A camera drum pans 120° each way between two fork arms. This piece drives it from one side and is also its pivot there. Datum: the drum's middle, measured outward along the pan axis.

The drum has a 12.03 mm bore from 29.5 to 39.5 and an M3 set screw at 32.5, whose hole opens under the drum's face plate, inside that plate's seal. The arm begins at 40 with a 12.1 mm bore, then holds a 12 x 21 x 5 bearing from 43.5 to 48.5, where its floor ends. Outside that runs an idler, module 0.8 with 47 teeth, 4 mm wide from 49, on an axis 39.2 mm away. The cover is at 58.8.

Torque is 1.8 N m at peak. Between drum and arm there is open sewage; drum and arm hold air at 1 bar, which must not escape past the pivot. 40 a year.

Gear and pivot in one piece save a joint that would have to carry the torque. The centre distance sets the teeth: 2 × 39.2 / 0.8 − 47 = 51. At their 20.4 mm pitch radius, 1.8 N m gives 88 N, a light load for a 4 mm face.

The gap between drum and arm is open to sewage, so the material is stainless 303, turned from bar and then hobbed. The gear is 42.4 mm across, and its journal 12 mm.

Two O-ring grooves with a 9.5 mm root lie either side of the gap, at 36.8 in the drum and 41.3 in the arm. Cords of 1.5 mm are squeezed by 16 and 13 %. The torque gives only 11 MPa at the groove's root.

The flat for the set screw is at 32.5, inboard of both rings, and the screw's hole opens inside the face plate's seal, so the screw opens no leak. The bearing seat is 12.01 mm for a light press. A 14.5 mm collar stops the bearing and holds the teeth 0.5 mm off the arm.

The model, in FreeCAD:

```python
"""Pan gear."""

import FreeCAD as App
import Part
from FreeCAD import Vector
from math import acos, cos, pi, radians, sin, tan

B6801 = (12, 21, 5)
GROOVE = {1.5: (2, 1.1), 2: (2.7, 1.5)}  # O-ring cord: width and depth of a face groove; here only the width is used, and TRUNNION_ROOT sets the depth
PRESS = 0.02
LEAD_IN = 0.4
MODULE = 0.8
PAN_TEETH = 51
GEAR_W = 4
BACKLASH = 0.06
ARM_X = 40
ARM_FLOOR = 8.5
PAN_GEAR_X = ARM_X + ARM_FLOOR + 0.5
DRUM_ROOM = (59, 38, 42)
TRUNNION_SCREW_X = 32.5
TRUNNION_FLAT = 5.3
TRUNNION_END = DRUM_ROOM[0] / 2 - 1
TRUNNION_RINGS = (36.8, ARM_X + 1.3)
TRUNNION_ROOT = 9.5


def turned(*profile):
    """A body of revolution about z from (diameter, z) corners; a third figure chamfers that corner."""
    corners, points = [Vector(p[0] / 2, 0, p[1]) for p in profile], []
    for k, (given, here) in enumerate(zip(profile, corners)):
        beside = (corners[k - 1], corners[(k + 1) % len(corners)])
        points += [here + (other - here).normalize() * given[2] for other in beside] if len(given) > 2 else [here]
    face = Part.Face(Part.makePolygon(points + points[:1]))
    return face.revolve(Vector(0, 0, 0), Vector(0, 0, 1), 360)


def flank(module, teeth, backlash):
    """(radius, half angle of the tooth) from root to tip of a 20 degree involute."""
    pitch = module * teeth / 2
    base = pitch * cos(radians(20))
    involute = lambda r: tan(acos(min(base / r, 1))) - acos(min(base / r, 1))
    half = (pi * module / 2 - backlash) / 2 / pitch + involute(pitch)
    return [(r, half - involute(r)) for r in (pitch - 1.25 * module, max(base, pitch - 0.9 * module), pitch, pitch + module)]


def spur(teeth):
    """Outline of a spur gear with a tooth on +x."""
    side = flank(MODULE, teeth, BACKLASH)

    def point(n, s, k):
        angle = 2 * pi * k / teeth + s * side[n][1]
        return Vector(side[n][0] * cos(angle), side[n][0] * sin(angle), 0)

    edges = []
    for k in range(teeth):
        edges += [
            Part.Arc(point(1, -1, k), point(2, -1, k), point(3, -1, k)).toShape(),
            Part.Arc(point(3, -1, k), point(3, 0, k), point(3, 1, k)).toShape(),
            Part.Arc(point(3, 1, k), point(2, 1, k), point(1, 1, k)).toShape(),
        ]
        edges += Part.makePolygon([point(1, 1, k), point(0, 1, k), point(0, -1, k + 1), point(1, -1, k + 1)]).Edges
    return Part.Face(Part.Wire(edges))


def trunnion(head):
    """z from the drum's middle; carries a 6801 bearing and two O-rings, with the flat for the drum's set screw inboard of both."""
    width, depth = GROOVE[1.5][0], (B6801[0] - TRUNNION_ROOT) / 2
    journal, seat = B6801[0], ARM_X + ARM_FLOOR - B6801[2]
    grooves = [(journal - 2 * cut, z + s * width / 2) for z in TRUNNION_RINGS for cut, s in ((0, -1), (depth, -1), (depth, 1), (0, 1))]
    pin = turned((0, TRUNNION_END), (journal, TRUNNION_END, LEAD_IN), *grooves, (journal, seat - 0.6), (journal + PRESS / 2, seat),
                 (journal + PRESS / 2, ARM_X + ARM_FLOOR), (14.5, ARM_X + ARM_FLOOR), (14.5, head), (0, head))
    flat = Part.makeBox(2, journal, 4, Vector(-TRUNNION_FLAT - 2, -journal / 2, TRUNNION_SCREW_X - 2))
    return pin.cut(flat)


gear = spur(PAN_TEETH).translated(Vector(0, 0, PAN_GEAR_X)).extrude(Vector(0, 0, GEAR_W))

result = trunnion(PAN_GEAR_X).fuse(gear).removeSplitter()
Part.show(result)
```
